The arm that lowers microplates into a host instrument is a 12 mm thick beam with a wrist at its end, and a cover must hide the belt, motor and cables on top. Measured from the wrist's axis and the beam's top face, the beam is 37 mm wide, with a round end of 50 mm at the wrist, and narrows to 24 mm from 134 mm behind the axis; a 28 mm square motor stands 71.6 mm behind the axis and 39 mm high. Three posts with M3 threads end 38 mm up, one 32 mm behind the axis on the centreline and two 116 mm behind it, 7 mm to each side. A drum turns below, its top 13.5 mm under the beam's top face, and the machine's fixed front cover stands 137.5 mm behind the axis; the arm slides up and down along it. We need 500 a year, fit for wiping with 70% ethanol.

The cover is a long hood, open below and at the root where the beam enters, and it ends in a 57 mm drum around the wrist. That drum and the bevelled top edges are why it is moulded and not bent: ABS, 2.5 mm walls, 1° of draft, drawn upward and then painted.

Inside it is 39 mm wide at the rim, so it passes the beam with nearly 1 mm on each side. The rim hangs 1 mm below the beam's underside to hide the joint, and stays 0.5 mm above the turning drum. The root stops 1.5 mm short of the front cover, so the arm can slide past.

The motor sets the height. The ceiling is 2.5 mm above it, and the bevels clear its upper corners by about 1 mm. They run out toward the root.

Three pads under the top reach down to the posts. Recesses in them sink the screw heads 1 mm below the surface.

CAD program (FreeCAD, mm):

```python
"""Arm cover, in the machine's coordinates.

The wrist's axis stands at x = 0, y = -171, and the beam's top face lies at z = 249.
Y grows from the wrist toward the root, and z upward.
"""

import FreeCAD as App
import Part
from FreeCAD import Vector
from math import radians, tan

WALL = 2.5
DRAFT = 1
WRIST_Y, ARM_Y, ARM_W, ARM_Z, ARM_TOP, DRUM_D = -171, -35, 44, 236, 293, 57
BEAM_TOP, POSTS, POST_H = 249, ((-7, -55), (7, -55), (0, -139)), 38
SIDES = (1, -1)
SCREW_L = 8
CLEARANCE = 3.4


def arm_form(inset=0):
    x, top, lean = ARM_W / 2 - inset, ARM_TOP - inset, tan(radians(DRAFT))
    height = top - ARM_Z
    root = ARM_Y + 2 * inset
    draw = height * lean
    # the wedge narrows along y, so it is drawn lying down and then stood up
    form = Part.makeWedge(-x, ARM_Z, -root, -root + draw, -x + draw,
                          x, top, -WRIST_Y, -WRIST_Y - draw, x - draw)
    form.rotate(Vector(0, 0, 0), Vector(1, 0, 0), 90)
    for s in SIDES:  # bevels along the upper edges, running out toward the root
        sections = []
        for y, out in ((WRIST_Y, 0), (-80 + inset / 2, 0), (-70 + inset / 2, 10)):
            u = x + out - 0.1 * inset
            corners = [Vector(s * (u + du), y, ARM_TOP + dv) for du, dv in ((1, -16), (1, 2), (-7.5, 2))]
            sections.append(Part.makePolygon(corners + corners[:1]))
        form = form.cut(Part.makeLoft(sections, True, True))
    r = DRUM_D / 2 - inset
    drum = Part.makeCone(r, r - (height + 2) * lean, height + 2, Vector(0, WRIST_Y, ARM_Z))
    rim = [e for e in drum.Edges if e.CenterOfMass.z > top + 1]
    drum = drum.makeFillet(0.5 if inset else 1.8, rim)
    return form.fuse(drum).removeSplitter()


cover = arm_form().cut(arm_form(WALL))
posts = [Part.makeCone(4.8, 5, 4, Vector(x, y, BEAM_TOP + POST_H)) for x, y in POSTS]
cover = cover.fuse(posts).removeSplitter()

holes = []
for x, y in POSTS:
    seat = Vector(x, y, BEAM_TOP + POST_H + 2)
    holes.append(Part.makeCone(3, 3.2, 5, seat))
    holes.append(Part.makeCylinder(CLEARANCE / 2, SCREW_L, seat - Vector(0, 0, SCREW_L)))
cover = cover.cut(holes)

result = cover.removeSplitter()
Part.show(result)
```
